This rail carries one side of a tray deck on a mobile robot, between a rear post and a middle post whose faces are 485 mm apart. Both posts are 40 mm wide, and the rail should finish flush with them. The deck lies on top with half of its 540 N on each rail.

From the rear end, M5 deck nuts sit in the top at 45 and 467 mm; on the left-hand rail there are two more at 197 and 257 mm. A corner clamp grips the underside at each end, with a leg 26 mm long. Nuts and clamps share one T-shaped foot: neck 7.8 mm, wings 14 mm wide from 4.3 mm under the face, 9.5 mm deep. Customers will add fixtures of their own to the outside. Two per robot, so 600 a year.

Nuts on top, clamps below and customers' fixtures outside all want the same slot, so the rail has one in every face. Then it also fits either way up and on either side.

It is 6063 profile, 40 × 40 mm, sawn to 485 mm and anodised. Each slot is 8 mm wide between 4.3 mm thick lips and opens to 20 mm inside, 12.2 mm deep, which leaves the T-foot room to slide. No holes are drilled, as the nuts slide to their places from the end.

Strength is no issue. With a second moment of about 117,000 mm⁴, 270 N at mid-span bends the rail 270 × 485³ / (48 × 69,000 × 117,000) = 0.08 mm. That leaves room to hollow the four corners, which saves metal. The outer corners have a 4 mm radius.

CAD program (build123d, mm):

```python
"""Rack rail."""

from functools import cache
from math import acos, radians, sin, tan
from build123d import *

TAP_DRILL = {2.5: 2.05, 3: 2.5, 4: 3.3, 5: 4.2, 6: 5, 8: 6.8}
FRAME_L = 870
PROFILE = 40
POST_ROUND = 38
SLOT, SLOT_LIP, SLOT_ROOM, SLOT_DEPTH = 8, 4.3, 20, 12.2
CABINET_X = 90
POST_X = (FRAME_L - PROFILE) / 2
HALF = PROFILE / 2
MID_X = CABINET_X + HALF
RACK_RAIL = POST_X + MID_X - PROFILE
UP = (0, 0, 1)


def corners(points, closed=True):
    """For each point (x, y) or (x, y, radius): the point itself, or the start, middle and end of the arc that rounds it."""
    out = []
    for k, p in enumerate(points):
        here = Vector(p[0], p[1])
        if len(p) < 3 or not p[2] or not closed and k in (0, len(points) - 1):
            out.append((here,))
            continue
        a, b = ((Vector(*q[:2]) - here).normalized() for q in (points[k - 1], points[(k + 1) % len(points)]))
        half = acos(a.dot(b)) / 2
        out.append((here + a * p[2] / tan(half), here + (a + b).normalized() * (p[2] / sin(half) - p[2]), here + b * p[2] / tan(half)))
    return out


def outline(points, plane=Plane.XY):
    """A sketch through points, rounded where a point has a radius."""
    turns = corners(points)
    with BuildSketch(plane) as sketch:
        with BuildLine():
            for before, turn in zip(turns[-1:] + turns, turns):
                if (turn[0] - before[-1]).length > 1e-6:
                    Line(before[-1], turn[0])
                if len(turn) == 3:
                    ThreePointArc(*turn)
        make_face()
    return sketch.sketch


def oblong(x0, x1, y0, y1, radius=0):
    return [(x0, y0, radius), (x1, y0, radius), (x1, y1, radius), (x0, y1, radius)]


def revolved(profile, mode=Mode.ADD, at=Location()):
    """Revolves a profile of (radius, z) about z."""
    revolve(outline(profile, Plane(at * Plane.XZ.location)), Axis.Z.located(at), mode=mode)


def turned(profile, holes=()):
    with BuildPart() as piece:
        revolved(profile)
        drilled(holes)
    return piece.part


@cache
def drill_shape(d, depth, tap, sink, seat, blind):
    core = TAP_DRILL[d] / 2 if tap and blind else d / 2
    top = seat[0] if seat else d
    mouth = ([(sink / 2, 0), (top / 2, (sink - top) / 2)] if sink else [(top / 2, 0)]) + ([(top / 2, seat[1]), (d / 2, seat[1])] if seat else [])
    return turned([(0, 0), *mouth, *([(d / 2, tap), (core, tap)] if tap and blind else []), (core, depth), (0, depth + blind * core * tan(radians(31)))])


def drilled(holes):
    if holes:
        add([Plane(h.at, z_dir=h.along).location * drill_shape(h.d, h.depth, h.tap, h.sink, h.seat, h.blind) for h in holes], mode=Mode.SUBTRACT)


def quarter_turns(points, count):
    for _ in range(count):
        points = [(-y, x, *r) for x, y, *r in points]
    return points


def slot_outline():
    """The slot in the face that looks along x."""
    half = [(HALF, SLOT / 2, 0.6), (HALF - SLOT_LIP, SLOT / 2), (HALF - SLOT_LIP, SLOT_ROOM / 2), (HALF - 7, SLOT_ROOM / 2), (HALF - SLOT_DEPTH, SLOT_ROOM / 2 + 7 - SLOT_DEPTH)]
    return [(x, -y, *r) for x, y, *r in half] + half[::-1]


@cache
def profile_section(rounded):
    void, crescent = oblong(12.7, 17.7, 12.7, 17.7, 1.5), [(-11, 12, 1), (-5, 7.5, 1), (4, 8, 0.6), (-4, 14, 5), (-11, 16.5, 1)]
    if rounded:
        edge = [(HALF, HALF, POST_ROUND), (-HALF, HALF, 1.5), *quarter_turns(slot_outline(), 2), (-HALF, -HALF, 4), *quarter_turns(slot_outline(), 3), (HALF, -HALF, 1.5)]
        voids = [quarter_turns(void, 2), crescent, [(y, x, r) for x, y, r in crescent[::-1]]]
    else:
        edge, voids = [p for k in range(4) for p in quarter_turns(slot_outline() + [(HALF, HALF, 4)], k)], [quarter_turns(void, k) for k in range(4)]
    with BuildSketch() as section:
        add(outline(edge))
        add([outline(v) for v in voids], mode=Mode.SUBTRACT)
        Circle(TAP_DRILL[8] / 2, mode=Mode.SUBTRACT)
    return section.sketch


length = RACK_RAIL
rounded = False
holes = ()

with BuildPart() as piece:
    extrude(profile_section(rounded), length, dir=UP)
    drilled(holes)

result = piece.part
```
